- Hand grip that tightens a boat seat's swivel lock, often with wet hands. It is reached from beside the seat.
- Datum: the knob's inner end, on its axis, distances outward.
- Steel stud: M10, entering at the datum; a hexagon head, 12 mm across flats, lies from 12 to 22 mm.
- The seat turns, so the knob passes over a lever and its housing, which don't turn with it. With the lever closed, these reach out to 20 mm from the datum near their top, and the lever's top is 28 mm below the knob's axis. While the seat's height is set, the lever stands open: it then lies level, reaches out to 83 mm, and its top is 26 to 30 mm below the axis. Both heights are for the seat at its lowest; the knob rises with it by up to 127 mm. Fingers must stay clear of them.
- Torque: 2 N m in normal use, up to 4 N m.
- Sun, salt spray, up to 70 °C.
- The outer end may be closed by a separate lid.
- 12,000 a year.

Fingers have to work beyond the closed lever, so the grip can't sit close to the hub. A slim stem, 18 to 20 mm in diameter, runs out 32 mm before the knob starts to flare. The whole knob is 70 mm long.

The grip is 50 mm across, which keeps its underside 3 mm higher than the lever's top. Over the open lever that is room for the knob but not for fingers, which can be caught there while the seat goes down. No grip of a useful size cures this. A label at the lever must therefore say: before you open the lever, turn the seat until the knob is a quarter turn away from it, and lock the swivel there. At 4 N m the fingers push with 4 / 0.050 = 80 N on each side. Nine lobes with flutes 3 mm deep let a wet hand apply that without relying on friction alone.

It is moulded in black PA6 over the stud, so the plastic locks round the hexagon. Solid plastic 50 mm across would sink and take long to cool. The grip is therefore hollow from the outer end down to 3 mm above the stud's head, with a wall of about 3 mm round the neck.

The hollow ends in a seat 41 mm in diameter and 3 mm deep for a lid.

The part in OpenSCAD (millimetres):

```openscad
// Knob.

$fn = 96;

WALL = 3;
KNOB_L = 70;
KNOB_R = 25;
KNOB_WIDEST = 65;
STEM_R = 9;
STEM_L = 42;
KNOB_FACE_R = 20.5;
LOBES = 9;
FLUTE_R = 9;
FLUTE_DEPTH = 3;
STUD_D = 10;
STUD_PITCH = 1.5;
STUD_OUT = 30;
STUD_IN = 12;
HEAD_FLATS = 12;
HEAD_H = 10;
LID_T = 3;
LID_SEAT = 0.8;
STUD_L = STUD_OUT + STUD_IN;

neck = STEM_R + 1;
flare = KNOB_WIDEST - 4;
floor = STUD_IN + HEAD_H + WALL;
seat = KNOB_L - LID_T;
hollow = KNOB_FACE_R - LID_SEAT;

eps = 0.01;

function unit(v) = v / norm(v);

// The arc of radius r that rounds corner p between its neighbours a and b.
function arc(a, p, b, r) =
    let (
        u = unit(a - p),
        v = unit(b - p),
        half = acos(u * v) / 2,
        centre = p + unit(u + v) * r / sin(half),
        from = p + u * r / tan(half) - centre,
        start = atan2(from.y, from.x),
        turn = (180 - 2 * half) * sign(cross(-u, v)),
        steps = max(2, ceil($fn * abs(turn) / 360))
    )
    [for (i = [0 : steps]) centre + r * [cos(start + turn * i / steps), sin(start + turn * i / steps)]];

function rounded(points) =
    let (n = len(points), outline = [for (p = points) [p[0], p[1]]])
    [
        for (i = [0 : n - 1])
            each len(points[i]) > 2
                ? arc(outline[(i + n - 1) % n], outline[i], outline[(i + 1) % n], points[i][2])
                : [outline[i]]
    ];

// A solid of revolution about Z from [r, z] corners; a third number rounds that corner.
module turned(points) {
    rotate_extrude() polygon(rounded(points));
}

// M10, from its tip; the knob is moulded over a tall hexagon head.
module stud() {
    turned([
        [0, 0],
        [STUD_D / 2 - STUD_PITCH, 0],
        [STUD_D / 2, STUD_PITCH],
        [STUD_D / 2, STUD_L + eps],
        [0, STUD_L + eps]
    ]);
    translate([0, 0, STUD_L])
        cylinder(d = HEAD_FLATS / cos(30), h = HEAD_H, $fn = 6);
}

module knob() {
    turned([
        [0, 0],
        [STEM_R, 0, 1.5],
        [neck, STEM_L, 30],
        [KNOB_R - 0.2, flare, 6],
        [KNOB_R, KNOB_WIDEST],
        [KNOB_R - 0.4, KNOB_L, 2.5],
        [KNOB_FACE_R + 0.1, KNOB_L],
        // the lid's seat and the hollow
        [KNOB_FACE_R, seat],
        [hollow, seat],
        [hollow - 0.2, flare - 1, 3],
        [neck - WALL, STEM_L + 1, 33],
        [neck - WALL - 0.4, floor, 1.5],
        [0, floor]
    ]);
}

module flute() {
    turned([
        [0, STEM_L],
        [FLUTE_R + 1, STEM_L],
        [FLUTE_R, KNOB_WIDEST],
        [FLUTE_R + 0.3, KNOB_L],
        [FLUTE_R + 0.3, KNOB_L + eps],
        [0, KNOB_L + eps]
    ]);
}

module flutes() {
    for (i = [0 : LOBES - 1])
        rotate(90 + 180 / LOBES + i * 360 / LOBES)
            translate([KNOB_R - FLUTE_DEPTH + FLUTE_R, 0, 0])
                flute();
}

difference() {
    knob();
    flutes();
    translate([0, 0, -STUD_OUT]) stud();
}
```
